A robot carries a MIG torch whose mount can be at welding potential, about 100 V. This part goes between the robot's steel flange and the mount's aluminium disc, and must keep the current off the arm. The flange's face is the datum.

Flange: a 31.5 mm bore 6 mm deep; four M6 threads 10 mm deep on a 50 mm circle at 45°; a 6 mm pin on that circle at 0°, standing 4 mm proud. M6 x 20 screws with 12 mm washers are to be used.

Disc: 66 mm across, with a 31.46 mm spigot 5 mm long. Its four M5 screws, also on a 50 mm circle, stand at 80° and every 90° from there, and reach 10.4 mm past its face.

Payload tilts the joint with up to 11 N m. The torch must return to the same place after a change. Spatter and warmth from the torch are normal.

Current could cross through the screws, so one set holds this part to the flange and another holds the disc to this part, and the two never touch.

Phenolic laminate insulates, stays stiff when warm and holds a thread. It is turned to 66 mm and drilled.

The M6 heads and washers sit in wells 13 mm wide and 10.5 mm deep. At a height of 21 mm, the heads end 2.9 mm below the disc. Under the washers 10.5 mm remains, so the screws enter the flange by 7.9 mm. The M5 threads are 12 mm deep and leave nearly 6 mm above the flange. One of them comes within 2 mm of the pin's hole, which is still enough for 100 V. Turned 35° from the M6 screws, they also keep 6 mm of wall to the wells.

Even if one M5 took the whole 11 N m across the 50 mm circle, it would pull with only 220 N. A spigot below and a bore above centre both neighbours, and a blind 6.1 mm hole clears the pin.

The model, in FreeCAD:

```python
"""Insulator. Keeps the welding current off the arm: the two sets of screws don't meet."""

import math

import FreeCAD as App
import Part
from FreeCAD import Vector

PITCH = {2.5: 0.45, 3: 0.5, 4: 0.7, 5: 0.8, 6: 1, 8: 1.25, 12: 1.75}
TAP_DRILL = {2.5: 2.05, 3: 2.5, 4: 3.3, 5: 4.2, 6: 5, 8: 6.8}
CLEAR = {2.5: 2.7, 3: 3.4, 4: 4.5, 5: 5.5, 6: 6.6, 8: 9, 12: 14}
SLIP = 0.04
LEAD = 0.5  # lead-in chamfer
UP = Vector(0, 0, 1)
DOWN = Vector(0, 0, -1)


def polar(radius, angle):
    return radius * math.cos(math.radians(angle)), radius * math.sin(math.radians(angle))


def circle_of(pcd, count, start=0):
    return [polar(pcd / 2, start + 360 * k / count) for k in range(count)]


ISO_BORE = 31.5
ISO_PCD = 50
ISO_PIN = 6
ISO_TURN = 45
ISO_DEPTH = 6
TORCH_TURN = 80
DISC_D = 66
INSULATOR_H = 21
INSULATOR_THREAD = 12
PIN_ROOM = 4.5
DISC_SPIGOT = 5


def turn(points):
    """Revolves (radius, z) points about the z axis."""
    path = [Vector(r, 0, z) for r, z in points]
    face = Part.Face(Part.makePolygon(path + path[:1]))
    return face.revolve(Vector(0, 0, 0), UP, 360)


def holes(z, spots, d, depth, direction=DOWN):
    """Holes that go down from the level z, unless another direction is given."""
    return [Part.makeCylinder(d / 2, depth, Vector(x, y, z), direction) for x, y in spots]


def drill_depth(m, thread):
    return thread + 3 * PITCH[m]


def tapped(z, spots, m, thread):
    """Blind threads, with the drill's run-out under them."""
    depth, r = drill_depth(m, thread), TAP_DRILL[m] / 2
    hole = turn([(0, 0), (m / 2, 0), (m / 2, -thread), (r, -thread), (r, -depth), (0, -depth - r * math.tan(math.radians(20)))])
    return [hole.translated(Vector(x, y, z)) for x, y in spots]


ISO_SPOTS = circle_of(ISO_PCD, 4, ISO_TURN)
PIN_SPOT = (ISO_PCD / 2, 0)
WASHER_SINK = (13, 10.5)


def disc_section(height):
    rim = DISC_D / 2
    spigot = (ISO_BORE - SLIP) / 2
    return [
        (rim - LEAD, height),
        (rim, height - LEAD),
        (rim, LEAD),
        (rim - LEAD, 0),
        (spigot, 0),
        (spigot, -DISC_SPIGOT + LEAD),
        (spigot - LEAD, -DISC_SPIGOT),
        (0, -DISC_SPIGOT),
    ]


def insulator_section():
    bore = ISO_BORE / 2
    return [
        (0, INSULATOR_H - ISO_DEPTH),
        (bore, INSULATOR_H - ISO_DEPTH),
        (bore, INSULATOR_H - LEAD),
        (bore + LEAD, INSULATOR_H),
        *disc_section(INSULATOR_H),
    ]


insulator = turn(insulator_section())
insulator = insulator.cut(holes(INSULATOR_H, ISO_SPOTS, *WASHER_SINK))
insulator = insulator.cut(holes(INSULATOR_H, ISO_SPOTS, CLEAR[6], INSULATOR_H))
insulator = insulator.cut(tapped(INSULATOR_H, circle_of(ISO_PCD, 4, TORCH_TURN), 5, INSULATOR_THREAD))
insulator = insulator.cut(holes(0, [PIN_SPOT], ISO_PIN + 0.1, PIN_ROOM, UP))

result = insulator.removeSplitter()
Part.show(result)
```
